- Closes the rear of a hand-guided control box on a stone saw and comes off for wiring.
- The box is 480 x 390 outside, with corners rounded by 25. Its frame is tube 50 wide and its back is flat.
- Eight M4 screws pass through the tube's 4 mm rear wall into threads in the corner pieces. The same screws hold the frame together.
- Screw positions from the box's centre: (±177, ±170) and (±215, ±132).
- Nothing may reach past the box's outline, where hands hold it.
- Load: none beyond a knock or a push while the box is swung. Splashes and stone dust.
- 120 a year.

A flat lid is enough here, because the tube frame behind it is already stiff and gives a broad flat seat all round. I cut it by laser from 2 mm DC01 and leave it unbent. A folded rim would only have to be fitted round the frame. Bare sheet on tube would let splashes and stone dust in between the lid's screws, which are up to 210 apart. So a strip of soft closed-cell EPDM, 10 wide and 2 thick, is stuck all round its inner face, 6 outside the tube's inner edge and so inside the screws.

It measures 454 x 364. That puts 12 mm of sheet outside the outermost screw centres and keeps the edge 13 inside the box's outline, out of the way of fingers. The corners are rounded by 18.

The eight screws that pull the frame's corners together stay in the frame when the lid comes off for wiring. If they held the lid too, they would come out with it, and then only the loose fit of the corner pieces would keep the sides on. So the lid has a 9 mm hole over each, and their 7.6 mm button heads bear on the tube inside these holes, with 0.7 to spare all round.

The lid is held by ten M4 x 8 screws of its own, in 4.5 mm holes at (±150, ±170), (0, ±170) and (±215, ±105). Half a millimetre of play lets each screw find its own thread. Without the two in the middle, the long sides would have 300 between screws, and 2 mm sheet would press the strip too weakly halfway. I ask the designer of the frame's tubes for ten M4 threads at these places, tapped through the 4 mm rear wall. They lie 15 beyond the ends of the corner pieces, so the screws run out into the hollow tube.

The model, in FreeCAD:

```python
"""Case back."""

import FreeCAD as App
import Part
from FreeCAD import Vector


def grid(dx, dy, x=0, y=0):
    """The corners of a rectangle about (x, y), anticlockwise."""
    return [(x + i * dx / 2, y + j * dy / 2) for i, j in ((-1, -1), (1, -1), (1, 1), (-1, 1))]


CLEAR = {4: 4.5, 5: 5.5, 6: 6.6, 8: 9, 10: 11, 12: 13.5, 16: 17.5}  # ISO 273, medium
SHEET = 2
PENDANT = (480, 390)
PROFILE = (50, 120, 4)
PENDANT_IN = (PENDANT[0] - 2 * PROFILE[0], PENDANT[1] - 2 * PROFILE[0])
TENON_SCREW = 13
PENDANT_BACK = (454, 364)
BACK_SCREWS = grid(PENDANT_IN[0] - 2 * TENON_SCREW, PENDANT[1] - PROFILE[0]) + grid(PENDANT[0] - PROFILE[0],
                                                                                    PENDANT_IN[1] - 2 * TENON_SCREW)  # these hold the frame and stay in it
HEAD_HOLE = 9  # round the 7.6 button heads of the frame's screws
LID_SCREWS = [(x, s * (PENDANT[1] - PROFILE[0]) / 2) for x in (-150, 0, 150) for s in (-1, 1)] + grid(PENDANT[0] - PROFILE[0], 210)


def through(d, spots):
    return [Part.makeCylinder(d / 2, SHEET + 2, Vector(x, y, -1)) for x, y in spots]


def plate(w, h, r, t):
    """A plate about the origin, its corners rounded to r."""
    box = Part.makeBox(w, h, t, Vector(-w / 2, -h / 2, 0))
    return box.makeFillet(r, [e for e in box.Edges if e.BoundBox.ZLength > t / 2])


part = plate(*PENDANT_BACK, 18, SHEET)  # the sealing strip is stuck on the inner face, z = 0
part = part.cut(through(HEAD_HOLE, BACK_SCREWS) + through(CLEAR[4], LID_SCREWS))

result = part
Part.show(result)
```
